Needed: 200,000 a year of the piece that keeps the windings off the steel at the inlet end of a fan's stator. The stack is 9 mm high with four teeth 3 mm wide; its slots run from 6.6 to 11.1 mm radius, have 0.25 mm radii in their corners and open 2.4 mm wide, and the pole faces are 12.55 mm in radius at their lowest. A second cap lines the other half of the slots. Each tooth takes 60 turns of enamelled 0.28 mm wire, building up 2.4 mm thick, wound by machine. A 10 mm tube passes through the middle. The rotor's floor turns 4.5 mm from the stack's end face and can come 0.5 mm nearer in a knock. The motor runs at 12 V in hot air, and plastics must be V-0.

One moulding can be end plate, slot liner and winding flange at once. PA6 V0 flows into thin walls and takes the pull of the wire.

The end plate is 0.8 mm thick and 24.9 mm across, so it stays inside the pole faces. Two collars rise to 3.6 mm from the stack, 2.8 mm above the plate, and hold the 2.4 mm build of turns between them. That leaves 0.9 mm to the rotor's floor, and 0.4 mm in a knock.

The liners reach 4.4 mm into the slots, just short of half the stack, so the two caps never meet before they seat; the wire's enamel covers the 0.2 mm between them. Their walls taper from 0.73 mm at the plate to 0.62 mm at the tip, for draft. The four outer corners of each liner are rounded to 0.3 mm along their whole length: sharp ones would foul the radii in the slot's corners by up to 0.1 mm near the plate, and the cap would bind before it seats. The slot openings are cut right through for the needle. Nothing fastens the cap, because the winding traps it.

The part in FreeCAD (millimetres):

```python
"""Insulator."""

import math

import FreeCAD as App
import Part
from FreeCAD import Vector

DRAFT = 0.6
SHEETS = 18
SHEET_T = 0.5
STACK = SHEETS * SHEET_T
STATOR_R, SHOE_R, RING_R, TOOTH_W, OPENING = 12.85, 11.1, 6.6, 3, 2.4
LINER = 0.75
CORNER_R = 0.3  # clears the 0.25 radii in the slots' corners
END_PLATE = 0.8
CHEEK_H = 3.6
TUBE_HEAD_D = 11
PLAY = 0.2

ORIGIN = Vector(0, 0, 0)
Z_AXIS = Vector(0, 0, 1)


def turned(*points):
    """A body of revolution about Z through corners (r, z)."""
    corners = [Vector(r, 0, z) for r, z in points]
    profile = Part.Face(Part.makePolygon(corners + corners[:1]))
    # the seam lies at 45 degrees, where an opening is cut
    return profile.revolve(ORIGIN, Z_AXIS, 360).rotated(ORIGIN, Z_AXIS, 45)


def pattern(shape, count, start=0):
    return [shape.rotated(ORIGIN, Z_AXIS, start + 360 * k / count) for k in range(count)]


def sleeve(bore, d, length):
    return turned((bore / 2, 0), (d / 2, 0), (d / 2, length), (bore / 2, length))


def slot(lining, z, corner_r=0):
    """The outline at height z of the room between two teeth, less a lining."""
    side = TOOTH_W / 2 + lining
    outer, inner = SHOE_R - lining, RING_R + lining
    # centres of the corner radii, at (far, mid), (near, mid) and mirrored
    mid = side + corner_r
    far = math.sqrt((outer - corner_r)**2 - mid**2)
    near = math.sqrt((inner + corner_r)**2 - mid**2)
    # from these centres to where the radii meet the arcs
    out, back = outer / (outer - corner_r), inner / (inner + corner_r)

    def line(a, b):
        return [Part.LineSegment(Vector(*a, z), Vector(*b, z)).toShape()]

    def arc(a, r, b):
        middle = Vector(r * math.sqrt(0.5), r * math.sqrt(0.5), z)
        return [Part.Arc(Vector(*a, z), middle, Vector(*b, z)).toShape()]

    def corner(a, centre, b):
        if not corner_r:
            return []
        a, centre, b = Vector(*a, z), Vector(*centre, z), Vector(*b, z)
        towards = (a + b) * 0.5 - centre
        towards.normalize()
        return [Part.Arc(a, centre + towards * corner_r, b).toShape()]

    return Part.Wire(
        arc((out * far, out * mid), outer, (out * mid, out * far))
        + corner((out * mid, out * far), (mid, far), (side, far))
        + line((side, far), (side, near))
        + corner((side, near), (mid, near), (back * mid, back * near))
        + arc((back * mid, back * near), inner, (back * near, back * mid))
        + corner((back * near, back * mid), (near, mid), (near, side))
        + line((near, side), (far, side))
        + corner((far, side), (far, mid), (out * far, out * mid))
    )


def opening(width):
    """A radial cutter, narrowest at the top of the end plate."""
    narrow = width / 2
    wide = narrow + STACK * math.tan(math.radians(DRAFT))
    corners = [
        Vector(SHOE_R - 2, y, z)
        for y, z in [
            (narrow, END_PLATE),
            (wide, END_PLATE + STACK),
            (-wide, END_PLATE + STACK),
            (-narrow, END_PLATE),
            (-wide, END_PLATE - STACK),
            (wide, END_PLATE - STACK),
        ]
    ]
    return Part.Face(Part.makePolygon(corners + corners[:1])).extrude(Vector(5, 0, 0))


collar = CHEEK_H

deep, ring, cheek = STACK / 2 - 0.1, RING_R + LINER, SHOE_R - LINER
liner = Part.makeLoft([slot(0.02, 0, CORNER_R), slot(0.08, -deep, CORNER_R)], True)
room = Part.makeLoft([slot(LINER + 0.01, END_PLATE), slot(LINER - 0.05, -deep)], True)

cap = (
    sleeve(TUBE_HEAD_D + 2 * PLAY, 2 * STATOR_R - 0.8, END_PLATE)
    .fuse(turned((ring - 1, END_PLATE), (ring, END_PLATE), (ring - 0.08, collar), (ring - 0.92, collar)))
    .fuse(turned((cheek, END_PLATE), (cheek + 0.9, END_PLATE), (cheek + 0.86, CHEEK_H), (cheek + 0.04, CHEEK_H)))
    .fuse(pattern(liner, 4))
    .cut(pattern(room, 4))
    .cut(pattern(opening(OPENING), 4, 45))
    .removeSplitter()
)

result = cap
Part.show(result)
```
